- Insulating rotor for one pole of a 400 V knife switch. Three stand in line at 40 mm pitch and turn together; a steel shaft drives the last.
- Datum: shaft axis and pole mid-plane.
- Two copper blades, 14 x 3 mm and 56 mm long, cross the axis on either side of the mid-plane: 3 mm apart when closed, held 2.2 mm apart when open. Behind each, a leaf spring fills 4 mm and pushes with 66 N. A 3 mm peg along the axis locates them.
- Barriers 6 mm thick start 17 mm either side, with 24 mm bores for bearing and coupling.
- The chamber is 30 mm front to back. Chute walls come to 15.6 mm from the axis, up to 13 mm from the mid-plane.
- Turn: 70°, from blades 15° forward of upright. The chamber walls must stop it 4° beyond each end.
- With a far contact welded, 27 N·m passes through.
- Arcs burn close by. Yearly need: 60,000.

It holds live blades beside an arc and passes torque, so it is compression moulded in SMC, a glass-filled thermoset. The mould opens along the shaft; side slides form the blade windows.

- **Separate drums:** the 28 mm body cannot pass the 24 mm bores, so each drum ends in four face claws that mesh inside a bore. If all four share 27 N·m at 7.9 mm mean radius, on 22.5 mm² each, they bear 27,000 / (4 x 7.9 x 22.5) = 38 MPa.
- **Bearing:** a 23.7 mm journal at one end runs in the barrier.
- **Windows:** 14.4 mm wide at the mouth for the 14 mm blades. The rib between them thickens to 2.2 mm at the centre and keeps the open blades apart.
- **Stops:** two lugs, 10 mm wide, reach 20.9 mm from the axis. They are only 3 mm thick and sit at one end face, so they swing past the chute walls.
- **Peg bore:** it enters from one end and stops in the far window, so the peg cannot fall through.

The part in build123d (millimetres):

```python
"""Drum. z runs along the shaft axis from the pole's mid-plane toward the steel shaft; the blades lie along x."""

from math import cos, radians, sin, tan
from build123d import *

DRAFT, DEEP_DRAFT = 0.5, 1
PLAY, RUNNING = 0.2, 0.3
POLE_PITCH = 40
ROOM_D = 30
BARRIER = 6
BLADE_ON, ROTOR_TURN, OVERTRAVEL = 105, 70, 4  # degrees, from the back over the top to the front: blades at ON, turn to OFF, travel beyond each
DRUM_D, JOURNAL_D = 28, 24
DRUM_END, JOURNAL_L = (POLE_PITCH - BARRIER) / 2 - PLAY, 2.7
CLAWS, CLAW_L, CLAW_BORE, CLAW_PLAY = 4, 3.3, 8, 0.08  # face claws couple shaft and drums
RIB_T, WINDOW_W, WINDOW_TOP = 2, 14.4, 8.5
PEG_D = 3
LUG_D, LUG_T = 10, 3


def polar(radius, angle):
    return Vector(radius * cos(radians(angle)), radius * sin(radians(angle)))


def drafted(sketch, depth, mode=Mode.ADD, angle=DRAFT):
    """Extrudes a BuildSketch so that it narrows with depth, up or down."""
    for face in sketch.sketch_local.faces():
        prism = Solid.extrude_taper(face, (0, 0, abs(depth)), angle)
        add(sketch.workplanes[0] * (prism if depth > 0 else prism.mirror()), mode=mode)


def claws(step=0):
    """A ring of face claws; with step 1, the ring that meshes with it."""
    half = 90 / CLAWS
    with BuildSketch(mode=Mode.PRIVATE) as sketch:
        with PolarLocations(CLAW_PLAY / 2 / sin(radians(half)), CLAWS, 2 * half * step):
            Polygon((0, 0), polar(JOURNAL_D, -half), polar(JOURNAL_D, half), align=None)
        Circle((JOURNAL_D - RUNNING - PLAY * step) / 2, mode=Mode.INTERSECT)
        Circle(CLAW_BORE / 2, mode=Mode.SUBTRACT)
    return sketch.sketch


def drum_windows():
    """Where the two blades pass through the drum, seen along them."""
    with BuildSketch(mode=Mode.PRIVATE) as sketch:
        Rectangle(WINDOW_W, 2 * WINDOW_TOP)
        Rectangle(DRUM_D, RIB_T, mode=Mode.SUBTRACT)
    return sketch.sketch


def peg_bore():
    """From the drum's +z face down through the rib."""
    with BuildPart(mode=Mode.PRIVATE) as part:
        with BuildSketch(Plane.XY.offset(DRUM_END)) as mouth:
            Circle((PEG_D + PLAY) / 2 + DRUM_END * tan(radians(DRAFT)))
        drafted(mouth, -DRUM_END - RIB_T)
    return part.part


lug_reach = (ROOM_D - LUG_D) / 2 / sin(radians(ROTOR_TURN / 2 + OVERTRAVEL))  # the lugs meet the front and back walls past ON and OFF
with BuildPart() as part:
    with BuildSketch(Plane.XY.offset(DRUM_END)) as body:
        Circle(DRUM_D / 2)
    drafted(body, -2 * DRUM_END, angle=DEEP_DRAFT)
    with BuildSketch(Plane.XY.offset(DRUM_END)) as lugs:
        SlotCenterToCenter(2 * lug_reach, LUG_D, rotation=90 - BLADE_ON - ROTOR_TURN / 2)
    drafted(lugs, -LUG_T)
    with BuildSketch(Plane.XY.offset(-DRUM_END)) as journal:
        Circle((JOURNAL_D - RUNNING) / 2)
    drafted(journal, -JOURNAL_L, angle=DEEP_DRAFT)
    for step, root, length in ((0, DRUM_END, CLAW_L), (1, -DRUM_END - JOURNAL_L, -CLAW_L)):
        with BuildSketch(Plane.XY.offset(root)) as coupling:
            add(claws(step))
        drafted(coupling, length)
    for way in (-1, 1):
        with BuildSketch(Plane.YZ.offset(way * DRUM_D / 2)) as windows:
            add(drum_windows())
        drafted(windows, -way * DRUM_D / 2, Mode.SUBTRACT)
    add(peg_bore(), mode=Mode.SUBTRACT)

result = part.part
```
